Background: on a toy robot's arm, a guard and its spacers are stacked outside a beam. Two identical fasteners hold the stack, 8 mm apart.

- From the joint plane: one 8 mm layer on the inner side; layers of 8, 8 and 4 mm on the outer side.
- Every layer has a 4.9 mm hole with a 6.2 x 0.8 mm counterbore at both faces.
- The fastener must stop at the joint plane, and nothing may stand out beyond the stack.
- A child pushes it in and pulls it out with bare fingers, 60 N at most, many times.
- If the robot is lifted by the guard, each fastener takes 3 N across it, 18 mm outside the joint plane.
- 120,000 a year, used indoors.

The pin has to be tight in four layers yet come out by hand, so it must spring; acetal does that repeatedly. It is 27.8 mm long, with a 6.0 mm collar at the joint plane that sits in the two facing counterbores.

The body is a tube of 4.84 mm, free in the hole. Only two ribs, 1.2 mm wide and 4.98 mm across, grip. A slit at each tip and two slots between let the wall under the ribs give, one opening for each layer. The 5.2 mm lips at the tips slope both ways, so they snap through and also pull back. I estimate 20 to 46 N to push it in, to be tested.

At the first slot, 3 N x 16.5 mm = 50 N mm on a modulus of 6 mm³ gives about 8 MPa.

The mould parts along the length, square to the slits. Two slides form the bore from both ends and meet in the middle.

CAD program (OpenSCAD, mm):

```openscad
// Pin 3.5.

$fn = 96;

GRID = 8;  // holes and studs of the common pin-and-beam system
PLAY = 0.1;  // off each face
DRAFT = 0.6;
GRIP = 0.04;  // interference of pins, axles and studs; the system's moulds must hold these sizes to 0.01
HOLE_D = 4.9;
PIN_BORE = 3.1;
PIN_LIP = 5.2;
PIN_COLLAR = 6.0;
PIN_SLIT = 1.2;
// hollow pins grip by two sprung ribs
PIN_BODY = HOLE_D - 0.06;
PIN_RIB_D = HOLE_D + 2 * GRIP;
PIN_RIB_W = 1.2;
PIN_SLOT = 5;

// What the draft takes off over that depth.
function lean(depth) = depth * tan(DRAFT);

// The side of a pin from its collar, at z = 0, to the lip at its tip,
// which slopes both ways so that the pin comes out again.
function pin_side(length) =
    let (r = PIN_BODY / 2, tip = length - PLAY)
    [
        [PIN_COLLAR / 2, 0.7],
        [r, 0.7],
        [r, tip - 0.7],
        [PIN_LIP / 2, tip - 0.5],
        [PIN_LIP / 2, tip - 0.4],
        [r - 0.15, tip]
    ];

// The same side, pointing down, from its tip to the collar.
function pin_foot(length) =
    let (side = pin_side(length))
    [for (i = [len(side) - 1 : -1 : 0]) [side[i][0], -side[i][1]]];

// The radius of a hollow pin's bore at its middle, where two drafted cores meet.
function pin_waist(length) = PIN_BORE / 2 - lean(length / 2 + 2);

// An overall length along x, with round ends.
module slot(length, width) {
    hull()
        for (side = [-1, 1])
            translate([side * (length - width) / 2, 0])
                circle(d = width);
}

// Splits a pin that deep from its tip at z = 0. Toward the slit, where it
// can't yield, the lip runs out into the body.
module pin_slit(depth) {
    cube([PIN_SLIT, GRID, 2 * depth], center = true);
    linear_extrude(height = 2, center = true)
        difference() {
            square(GRID, center = true);
            slot(PIN_LIP + GRIP, PIN_BODY);
        }
}

// Two ribs, on either side along x.
module ribs(start, end) {
    intersection() {
        rotate_extrude()
            translate([2, start])
                square([PIN_RIB_D / 2 - 2, end - start]);
        translate([-GRID / 2, -PIN_RIB_W / 2, start - 1])
            cube([GRID, PIN_RIB_W, end - start + 2]);
    }
}

// A hollow pin from its collar at z = 0 up to top and down to low. Its body has play in the hole;
// two ribs grip, and give way to a slit at each tip and a slot in each grid between.
module sprung_pin(low, top) {
    bore = PIN_BORE / 2;
    length = top - low - 2 * PLAY;

    difference() {
        union() {
            rotate_extrude()
                polygon(concat(
                    [[bore, low + PLAY]],
                    pin_foot(-low),
                    pin_side(top),
                    [
                        [bore, top - PLAY],
                        [pin_waist(length), top - PLAY - length / 2]
                    ]
                ));
            ribs(low + 0.6, top - 0.6);
        }
        for (z = [low, top])
            translate([0, 0, z])
                pin_slit(4.5);
        for (z = [GRID / 2 : GRID : top - GRID])
            translate([0, 0, z])
                rotate([90, 0, 0])
                    linear_extrude(height = 2 * GRID, center = true)
                        rotate(90)
                            slot(PIN_SLOT, PIN_SLIT);
    }
}

grids = 3.5;

sprung_pin(-GRID, (grids - 1) * GRID);
```
